This gear takes the drive from a worm and passes it on to a clutch gear, in the camera lift of a toy. It turns on a fixed 1 mm steel pin. Heights are along the pin, from the worm's axis.

- **Worm:** single start, 6 mm pitch diameter, module 0.5, its axis 9 mm from the pin. We want 24:1 here.
- **Clutch gear:** 28 teeth, module 0.5, 20°, profile shift −0.4, also 9 mm from the pin. It lies from −3.5 to −1.7 mm, and moves up by 0.4 mm whenever the clutch slips. We want 3.5:1.
- **Housing:** posts end at −3.85 and +0.7 mm. The wall beyond is at +1.2 mm.

The load is 1.6 mN m at most. It runs greased, at up to 375 rpm. Quantity: 100,000 a year.

The ratios fix the teeth: 24 for the single-start worm, and 8 to drive the 28. At 1.6 mN m the pinion's teeth carry only 1.6 / 2 = 0.8 N, so moulded acetal is enough.

I keep the wheel's teeth straight, so the mould opens without turning. The worm's lead angle is only about 5°, and a narrow face of 1.5 mm limits the mismatch. It spans −0.9 to +0.6 mm, across the worm's axis. The wheel needs no profile shift, because 12 mm and 6 mm pitch diameters already give 9 mm centres.

The pinion has a +0.4 shift to match the clutch gear. It is 2.8 mm long, from −3.7 to −0.9 mm, so the clutch gear stays in full mesh as it lifts, and still clears the wheel by 0.4 mm, or by 0.25 mm when the pinion rests on the lower post. The 1.1 mm bore runs free on the pin, with 0.25 mm of end play.

CAD program (FreeCAD, mm):

```python
"""Worm gear, about z. z = 0 is the wheel's underside, 0.9 mm below the worm's axis; the pinion points down."""

import math
import FreeCAD as App
import Part
from FreeCAD import Vector

MODULE = 0.5
PINION, WHEEL, SHIFT, BACKLASH = 8, 24, 0.4, 0.1
ADDENDUM, PINION_ADDENDUM, DEDENDUM = 1.1, 0.9, 1.35  # long teeth: their contact ratio is 1.2 with the play of both bores taken up
PIN_D = 1
GEAR_PLAY = 0.1
LEAD_IN = 0.3
LAYER = 2.3
WORM_FACE_W = 1.5


def rod(a, b, d):
    """A cylinder from point a to point b."""
    way = b - a
    return Part.makeCylinder(d / 2, way.Length, a, way)


def bore(a, b, d):
    """A hole from a to b, with a lead-in at a."""
    return rod(a, b, d).fuse(Part.makeCone(d / 2 + LEAD_IN, d / 2, LEAD_IN, a, b - a))


def gear_outline(teeth, shift, phase=0.0):
    """An involute gear with a tooth at the angle phase. A pinion's tips are shortened, to keep a land."""
    pitch, alpha = MODULE * teeth / 2, math.radians(20)
    base, root = pitch * math.cos(alpha), pitch + MODULE * (shift - DEDENDUM)
    tip = pitch + MODULE * (shift + (PINION_ADDENDUM if teeth == PINION else ADDENDUM))

    def involute(a):
        return math.tan(a) - a

    def half(r):
        thickness = MODULE * (math.pi / 2 + 2 * shift * math.tan(alpha)) - BACKLASH / 2
        return thickness / (2 * pitch) + involute(alpha) - involute(math.acos(min(base / r, 1)))

    def at(r, side, n):
        angle = math.radians(phase + 360 * n / teeth) + side * half(r)
        return Vector(r * math.cos(angle), r * math.sin(angle), 0)

    radii = [max(base, root), (max(base, root) + tip) / 2, tip]
    edges = []
    for k in range(teeth):
        edges += [
            Part.Arc(*[at(r, -1, k) for r in radii]).toShape(),
            Part.makeLine(at(tip, -1, k), at(tip, 1, k)),
            Part.Arc(*[at(r, 1, k) for r in radii[::-1]]).toShape(),
        ]
        gap = [at(radii[0], 1, k), at(root, 1, k), at(root, -1, k + 1), at(radii[0], -1, k + 1)]
        edges += [Part.makeLine(a, b) for a, b in zip(gap, gap[1:]) if (a - b).Length > 1e-6]
    return Part.Face(Part.Wire(edges))


wheel_shift = 0
face = WORM_FACE_W
pinion_length = LAYER + 0.5

wheel = gear_outline(WHEEL, wheel_shift, 180 / WHEEL).extrude(Vector(0, 0, face))
pinion = gear_outline(PINION, SHIFT).extrude(Vector(0, 0, -pinion_length))
part = wheel.fuse(pinion).removeSplitter()
part = part.cut(bore(Vector(0, 0, -pinion_length), Vector(0, 0, face), PIN_D + GEAR_PLAY))

result = part.removeSplitter()
Part.show(result)
```
